Four separate arms meet at the middle of a quadcopter, between two flat plates. One piece in the centre has to set their directions, yet let each arm slide out for repair.

- Arm ends: tongues 10 mm wide and 6 mm thick, with 2.5 mm corner radii. They start 18 mm from the centre, point at ±41.35° to the x axis on both sides, and begin to widen at 25.7 mm.
- The plates must clamp the arms, not this piece.
- Four M3 screws on a 20 x 20 mm square come up through the lower plate. They hold this piece down before the arms go in, and run on upward to carry the controllers.
- Other screws clamp the arms and take the lifting loads.
- Room: 27 mm around the centre. Just beyond, the head of a cable tie stands on the lower plate.
- Quantity: 100 a year.

Clamping decides the thickness. At 5.7 mm the key is 0.3 mm thinner than the arms, so the plates close on the arms first.

It is a 50 mm disc milled from 7075-T6, with four open sockets. Each is 10.2 mm wide and ends 17.9 mm from the centre, so a tongue has 0.2 mm of play across and 0.1 mm at its end. The socket corners have a 2 mm radius, smaller than the tongue's 2.5 mm, so they don't foul it. The mouths are rounded by 1 mm to lead the arms in.

The four screw holes are threaded M3 through the full 5.7 mm. The screws therefore hold the key by themselves and stand as studs for the controllers. About 2.3 mm of metal remains between each thread and the end of its socket. A 14 mm bore and four 8 mm holes lighten the disc.

The part in CadQuery (millimetres):

```python
"""Arm key. Four sockets take the arms' tongues; the stack screws hold it to the bottom plate"""

import math
import cadquery as cq

CORNERS = [(-1, -1), (1, -1), (1, 1), (-1, 1)]  # rear left, rear right, front right, front left
ROTOR_X = 125
ROTOR_Y = 110  # half the fore-and-aft spacing
ARM_ANGLE = math.degrees(math.atan2(ROTOR_Y, ROTOR_X))
ARM_ANGLES = [180 + ARM_ANGLE, -ARM_ANGLE, ARM_ANGLE, 180 - ARM_ANGLE]
ARM_T = 6
TONGUE_START = 18
TONGUE_W = 10
KEY_D, KEY_BORE, KEY_PLAY, KEY_CORNER_R = 50, 14, 0.2, 2
KEY_POCKET_D, KEY_POCKET_AT = 8, 18
KEY_T = ARM_T - 0.3  # so that the plates clamp the arms, whatever their sheet's tolerance
STACK_PITCH = 20  # 20 x 20 controller pattern


def square(width, length, y=0):
    return [(sx * width / 2, y + sy * length / 2) for sx, sy in CORNERS]


STACK = square(STACK_PITCH, STACK_PITCH)

socket = (
    cq.Workplane("XY")
    .box(KEY_D, TONGUE_W + KEY_PLAY, KEY_T, centered=(False, True, False))
    .edges("|Z")
    .fillet(KEY_CORNER_R)
    .translate((TONGUE_START - KEY_PLAY / 2, 0, 0))
)

key = cq.Workplane("XY").circle(KEY_D / 2).extrude(KEY_T)
for angle in ARM_ANGLES:
    key = key.cut(socket.rotate((0, 0, 0), (0, 0, 1), angle))

key = (
    key.edges("|Z")
    .filter(lambda e: abs(math.hypot(e.Center().x, e.Center().y) - KEY_D / 2) < 0.01 and abs(e.Center().y) > 1)
    .fillet(1)  # lead-ins
)

result = (
    key.faces(">Z")
    .workplane(origin=(0, 0, 0))
    .hole(KEY_BORE)
    .polarArray(KEY_POCKET_AT, 0, 360, 4)
    .hole(KEY_POCKET_D)
    .pushPoints(STACK)
    .hole(3)  # M3
)
```
